Each of the four lifting screws in a mobile robot stands upright on an 8 mm floor plate and presses down with up to 5.1 kN; this part holds its two taper roller bearings (47 mm outside, 15.25 mm high) on a 20 mm journal with a 6 mm lock nut below. It sits over a 56.4 mm hole with three M6 threads on a 90 mm circle, from which 10 mm pillars rise to a brake. Nothing may project below the plate, because a castor is mounted there, and a belt pulley's toothed part starts 56 mm above the plate. The bearings run in wood dust and should never need regreasing; 200 a year.

Everything that matters here is concentric, so the block is turned from an aluminium billet and then drilled.

The two bearings sit back to back against a 4 mm land with a 41 mm bore. The upper cup rests on that land. It bears on about 415 mm², so 5.1 kN gives 12 MPa. The seats are bored 0.03 mm under the cups' 47 mm for a press fit.

Both bores run on past the bearings, with room for a 47 × 7 mm shaft seal above and a sealing cap below. That keeps the first grease in and the dust out.

A 56 mm pilot, 7.5 mm deep, centres the block in the plate and stops short of its underside. The 52 mm height passes below the pulley's teeth. The 104 × 9 mm flange carries three 6.6 mm holes, and the 64 mm body leaves 8 mm to the pillars.

CAD program (build123d, mm):

```python
"""Bearing block."""

import functools
import math
from build123d import *

LOW = (Align.CENTER, Align.CENTER, Align.MIN)
BLOCK_D, BLOCK_H, BLOCK_FLANGE_D, BLOCK_FLANGE_T, BLOCK_PCD, BLOCK_PILOT, BLOCK_PILOT_L = 64, 52, 104, 9, 90, 56, 7.5
TAPER_OD = 47
TAPER_SHOULDER = (23, 27)
RING_TIGHT = 0.03  # interference of the taper bearings' cups in aluminium (N7)
CLEAR = {3: 3.4, 4: 4.5, 5: 5.5, 6: 6.6, 8: 9, 10: 11, 12: 13}


def ring_of(pcd, count, start=45):
    return [(pcd / 2 * math.cos(a), pcd / 2 * math.sin(a)) for a in (math.radians(start + 360 * k / count) for k in range(count))]


def rod(d, z0, z1, at=((0, 0),), mode=Mode.ADD):
    with Locations(*[(x, y, z0) for x, y in at]):
        Cylinder(d / 2, z1 - z0, align=LOW, mode=mode)


def bore(d, z0, z1, at=((0, 0),)):
    rod(d, z0, z1, at, Mode.SUBTRACT)


def lead_in(piece, size, *rims):
    """Chamfers on the round edges of these diameters and heights."""
    edges = piece.edges().filter_by(GeomType.CIRCLE)
    chamfer([e for e in edges for d, z in rims if abs(2 * e.radius - d) < 0.01 and (e.arc_center - Vector(0, 0, z)).length < 0.01], size)


BLOCK_HOLES = ring_of(BLOCK_PCD, 3, 0)


@functools.cache
def make_bearing_block():
    """Greased for life, between a lip seal above and a sealing cap below."""
    seat = TAPER_OD - RING_TIGHT
    with BuildPart() as block:
        rod(BLOCK_FLANGE_D, 0, BLOCK_FLANGE_T)
        rod(BLOCK_D, 0, BLOCK_H)
        rod(BLOCK_PILOT, -BLOCK_PILOT_L, 0)
        bore(seat, -BLOCK_PILOT_L, TAPER_SHOULDER[0])
        bore(seat, TAPER_SHOULDER[1], BLOCK_H)
        bore(TAPER_OD - 6, 0, BLOCK_H)
        lead_in(block, 0.8, (BLOCK_PILOT, -BLOCK_PILOT_L), (seat, -BLOCK_PILOT_L), (BLOCK_D, BLOCK_H), (seat, BLOCK_H), (BLOCK_FLANGE_D, 0))
        bore(CLEAR[6], 0, BLOCK_FLANGE_T, BLOCK_HOLES)
    return block.part


result = make_bearing_block()
```
